The signal lead of a motor ends in a bought nine-way plug, and a 50 N tug on the lead must not reach the crimped contacts. Design a two-piece cover that grips both plug and lead; one mould for both pieces would be welcome.

The plug's body is 13.8 mm square. At its rear face a ledge 1.2 mm thick stands 0.6 mm proud of two opposite sides, for a clamp to hold. Its nine ways stand at 4.14 mm pitch, and five are wired: their cores leave the rear face and gather into a round lead, 4 mm across, on the plug's axis. The plug must still mate and unlatch, so keep within 3 mm ahead of the rear face.

It lies in a dry duct and is opened now and then for repair. At two pieces a motor, that makes 100,000 a year.

Two like shells meet on the lead's axis, so one mould serves. Each has one pocket for a screw's head and one for a nut. Turned over, the head of one lies opposite the nut of the other, and two M2 screws close the pair and can be opened again.

Each shell is 18 mm long and 17.8 mm wide. At the plug it is 8.8 mm high, and a groove 1.3 mm wide takes the 1.2 mm ledge, so a pull passes from shell to plug body. The shell reaches about 2.5 mm ahead of the plug's rear face. Behind the plug it steps down over five ribs to 4.8 mm while the cores gather inside.

The last 6.5 mm grip the lead in a 3.4 mm bore, 0.6 mm under its jacket. The screws stand beside this grip, 5.4 mm off the axis, where they squeeze it directly. Nylon 6 is tough enough for these walls, which are about 0.75 mm at their thinnest, beside a corner of the nut.

CAD program (build123d, mm):

```python
"""Plug clamp. One of two like shells: each takes one screw's head and the other's nut.

x runs from the shell's front end toward the lead, with the plug's rear face at x = 2.45. The shells meet at z = 0, on the lead's axis.
"""

from build123d import *

CLEAR = {2: 2.2, 2.5: 2.9, 3: 3.4}
DRAFT = 1
ENCODER_OUTLET = dict(length=17, width=14, corner=1.8, screws=((-6.3, -4.8), (6.3, 4.8)), offset=-1.8, lead=4)
PLUG_W = 13.8
CLAMP_W, CLAMP_L, CLAMP_HIGH, CLAMP_LOW, CLAMP_RAMP, CLAMP_RIBS = PLUG_W + 4, 18, PLUG_W / 2 + 1.9, 4.8, (5.5, 11.5), 5
CLAMP_SCREW_AT, CLAMP_POCKET, CLAMP_LIP, CLAMP_GRIP_D = (14.8, 5.4), 1.6, 1.2, ENCODER_OUTLET["lead"] - 0.6
ON_BASE = (Align.CENTER, Align.CENTER, Align.MIN)
PLUG_TAIL = 2 * CLAMP_LIP + 0.05


def clamp_room():
    """The hollow in a clamp shell, with a groove for the plug's ledge."""
    (ramp_from, ramp_to), inside, roof = CLAMP_RAMP, PLUG_W / 2 + 0.05, PLUG_W / 2 + 0.65
    with BuildPart() as room:
        with BuildSketch(Plane.XZ):
            Polygon((-1, 0), (ramp_to, 0), (ramp_to - 0.2, CLAMP_LOW - 1.7), (ramp_from - 0.5, inside), (PLUG_TAIL + 0.05, inside),
                    (PLUG_TAIL + 0.05, roof), (CLAMP_LIP, roof), (CLAMP_LIP, inside), (-1, inside), align=None)
        extrude(amount=CLAMP_W / 2, both=True)
        with BuildSketch():
            Rectangle(2 * CLAMP_L, PLUG_W + 0.3)
        extrude(amount=CLAMP_HIGH, taper=DRAFT, mode=Mode.INTERSECT)
    return room.part


half, (ramp_from, ramp_to), (screw_x, screw_y) = CLAMP_W / 2, CLAMP_RAMP, CLAMP_SCREW_AT
run, drop = (ramp_to - ramp_from) / CLAMP_RIBS, (CLAMP_HIGH - CLAMP_LOW) / CLAMP_RIBS
ribs = [(ramp_from + run * (k + part), CLAMP_HIGH - drop * (k + down)) for k in range(CLAMP_RIBS) for part, down in ((0, 0), (0.4, 1))]
with BuildPart() as shell:
    with BuildSketch():
        RectangleRounded(CLAMP_L, CLAMP_W, 0.6, align=(Align.MIN, Align.CENTER))
    extrude(amount=CLAMP_HIGH, taper=DRAFT)
    with BuildSketch(Plane.XZ):
        Polygon(*ribs, (CLAMP_L, CLAMP_LOW), (CLAMP_L, CLAMP_HIGH), align=None)
    extrude(amount=half, both=True, mode=Mode.SUBTRACT)
    add(clamp_room(), mode=Mode.SUBTRACT)
    with Locations(Pos(ramp_from, 0, 0) * Rot(Y=90)):
        Cylinder(CLAMP_GRIP_D / 2, CLAMP_L, align=ON_BASE, mode=Mode.SUBTRACT)
    with Locations((screw_x, screw_y), (screw_x, -screw_y)):
        Cone(CLEAR[2] / 2 + 0.05, CLEAR[2] / 2, CLAMP_LOW - CLAMP_POCKET, align=ON_BASE, mode=Mode.SUBTRACT)
    with BuildSketch(Plane.XY.offset(CLAMP_LOW)):
        with Locations((screw_x, -screw_y)):
            Circle(2.1)
        with Locations((screw_x, screw_y)):
            RegularPolygon(2.05, 6, major_radius=False)
    extrude(amount=-CLAMP_POCKET, mode=Mode.SUBTRACT)

result = shell.part
```
